Right-hand post that carries a truck's control box; 100 a year. Positions are (y, z): y from the fork heel, rearward negative, z above the floor.

- Foot: M8 threads in the truck's side at (−563, 759), (−563, 674), (−563, 534), (−612, 534).
- Keep clear: a gusset at y −530 up to z 690, and ahead of it the battery's way out, up to z 696.
- From z 870 to 1,100 the steering handle swings past, as far forward as y −582.
- Box: y −603 to −378, z 1,287 to 1,683; 40 kg on two posts, shaken at 2.7 m/s² any way. M6 screws from inside at y −517 and −407, z 1,308 and 1,662. M5 door screws from outside at (−557, 1,358) and (−557, 1,646).
- Lamp (−492, 1,622) and stop button (−412, 1,512): 22.3 holes. Fan (−496, 1,503): 68 hole, M4 at ±36.

The post has to dodge the battery below and the handle halfway up, yet hold a wide box. A flat plate can take any such outline, so it is laser cut from 6.35 mm S235, then drilled and tapped.

The foot stays behind y −531 up to the top of the battery's way and reaches forward only above it. The waist's rear edge lies at y −557, 25 clear of the handle. Above it the plate widens to y −579 and −375 to cover most of the box's side. The waist's bends have radii of 80 to 150, so it has no sharp notch.

The waist is about 111 deep. Half the box, 20 kg at 2.7 m/s², pushes sideways with 54 N at 615 above it: 33 N m on 746 mm³, or 45 MPa.

The plate is thick enough to tap, so the box and door screws need no nuts. The foot's holes are 9 for M8. A 36 x 70 window lies under the box.

CAD program (build123d, mm):

```python
"""Right post, drawn lying flat: x is the brief's y, y is its z, and z = 0 is the face toward the truck's middle."""

import math
from build123d import *

T2_3 = 2.28
T6 = 6.35
CLEAR = {3: 3.4, 4: 4.5, 5: 5.5, 6: 6.6, 8: 9, 10: 11, 12: 13.5}
SIDES = (-1, 1)
HALF = 400


def corners(width, height, about=(0, 0)):
    """The four points of a rectangular hole pattern."""
    return [(about[0] + s * width / 2, about[1] + t * height / 2) for s in SIDES for t in SIDES]


POST_SCREWS = [(-563, 759), (-563, 674), (-563, 534), (-612, 534)]
POST_FRONT, POST_REAR = -375, -579
POST_WAIST = -557
BOX_Z = (1287, 1683)
COVER_HALF = HALF - 5
BUTTON_HOLE = 22.3  # IEC 60947-5-1 panel hole
SIDE_LAMP, SIDE_STOP, SIDE_BUTTONS, VENT_AT = (-492, 1622), (-412, 1512), [(-399, 1455), (-399, 1401)], (-496, 1503)
VENT_SCREWS = corners(72, 72)
COVER_SCREWS = [(-557, 1358), (-557, 1646)]  # the door hangs on two hinges on the left post; two screws in the right one reach into its edge and keep it shut
COVER_HINGE_L = 48
COVER_LEAF_SCREWS = (17, 33)
KNUCKLE_D = 12
KNUCKLE = (-COVER_HALF - KNUCKLE_D / 2 - 0.5, POST_REAR - KNUCKLE_D / 2 - 0.5)
BRACKET_Y, BRACKET_PITCH, BRACKET_HOLE = -462, 110, 19
GLAND_TAB_Z = 1199


def outline(*points):
    """A closed sketch through (u, v) corners; (u, v, r) rounds that corner."""
    spots, marks = [Vector(p[0], p[1]) for p in points], []
    for k, point in enumerate(points):
        here = spots[k]
        back, on = (spots[k - 1] - here).normalized(), (spots[(k + 1) % len(spots)] - here).normalized()
        if len(point) < 3 or not point[2]:
            marks.append((here, None, here))
            continue
        half = math.radians(back.get_angle(on)) / 2
        reach, rise = point[2] / math.tan(half), point[2] / math.sin(half) - point[2]
        marks.append((here + back * reach, here + (back + on).normalized() * rise, here + on * reach))
    with BuildSketch() as sketch:
        with BuildLine():
            for (start, middle, end), following in zip(marks, marks[1:] + marks[:1]):
                if middle is not None:
                    ThreePointArc(start, middle, end)
                if (following[0] - end).length > 1e-4:
                    Line(end, following[0])
        make_face()
    return sketch.sketch


def oblong(u, v, radius=0):
    """A rectangle between the limits u and v."""
    return outline((u[0], v[0], radius), (u[1], v[0], radius), (u[1], v[1], radius), (u[0], v[1], radius))


def slab(sketch, start, end, on=Plane.XY, mode=Mode.ADD):
    """Extrudes a sketch on a plane, between two offsets from it."""
    extrude(on.offset(start) * sketch, end - start, dir=on.z_dir, mode=mode)


def block(x, y, z, radius=0, mode=Mode.ADD):
    slab(oblong(x, y, radius), *z, mode=mode)


def boss(diameter, z, points=((0, 0),), on=Plane.XY, mode=Mode.ADD):
    """Cylinders on a plane, between the offsets z."""
    with Locations(*[on.location * Pos(*p[:2], sum(z) / 2) for p in points]):
        Cylinder(diameter / 2, abs(z[1] - z[0]), mode=mode)


def turned(*profile, on=Plane.XY, mode=Mode.ADD):
    """Revolves (r, z) corners about the plane's normal."""
    revolve(on * (Plane.XZ * outline(*profile)), Axis(on.origin, on.z_dir), mode=mode)


def holes(diameter, points=((0, 0),), on=Plane.XY, z=(-2500, 2500)):
    boss(diameter, z, points, on, Mode.SUBTRACT)


def countersunk(size, points, on):
    """Clearance holes with the seat of an ISO 10642 head."""
    holes(CLEAR[size], points, on)
    for p in points:
        turned((0, 0), (1.12 * size, 0), (0, -1.12 * size), on=Plane(on.location * Pos(*p)), mode=Mode.SUBTRACT)


def shifted(points, by):
    return [(p[0] + by[0], p[1] + by[1]) for p in points]


def door_hinge_screws(leaf):
    """The screws (y, z) of the hinges' lower leaves, on the post, for -1; of their upper leaves, on the door, for 1."""
    return [(KNUCKLE[1] + y, z + leaf * COVER_HINGE_L / 4) for _, z in COVER_SCREWS for y in COVER_LEAF_SCREWS]


def bracket_screws():
    return [(BRACKET_Y + s * BRACKET_PITCH / 2, z) for z in (BOX_Z[0] + T2_3 + BRACKET_HOLE, BOX_Z[1] - T2_3 - BRACKET_HOLE) for s in SIDES]


side = 1

with BuildPart() as part:
    slab(outline((POST_FRONT, BOX_Z[1], 4), (POST_REAR, BOX_Z[1]), (POST_REAR, BOX_Z[0] - 15, 80), (POST_WAIST, GLAND_TAB_Z + 20, 80), (POST_WAIST, 860, 80), (-643, 725, 120), (-643, 492, 10),
                 (-542, 492, 25), (-542, 676, 40), (-520, 718, 10), (-449, 720, 10), (-440, 1085, 150), (POST_FRONT, 1215, 150)), 0, T6)
    block((-534, -498), (1206, 1276), (0, T6), 4, Mode.SUBTRACT)
    holes(CLEAR[8], POST_SCREWS)
    holes(BUTTON_HOLE, [SIDE_LAMP, SIDE_STOP] + SIDE_BUTTONS * (side < 0))
    holes(68, [VENT_AT])
    holes(4, shifted(VENT_SCREWS, VENT_AT))
    holes(6, bracket_screws())
    if side > 0:
        holes(5, COVER_SCREWS)
    else:
        countersunk(4, door_hinge_screws(-1), Plane.XY.offset(T6))
        mirror(about=Plane.XY.offset(T6 / 2), mode=Mode.REPLACE)

result = part.part
```
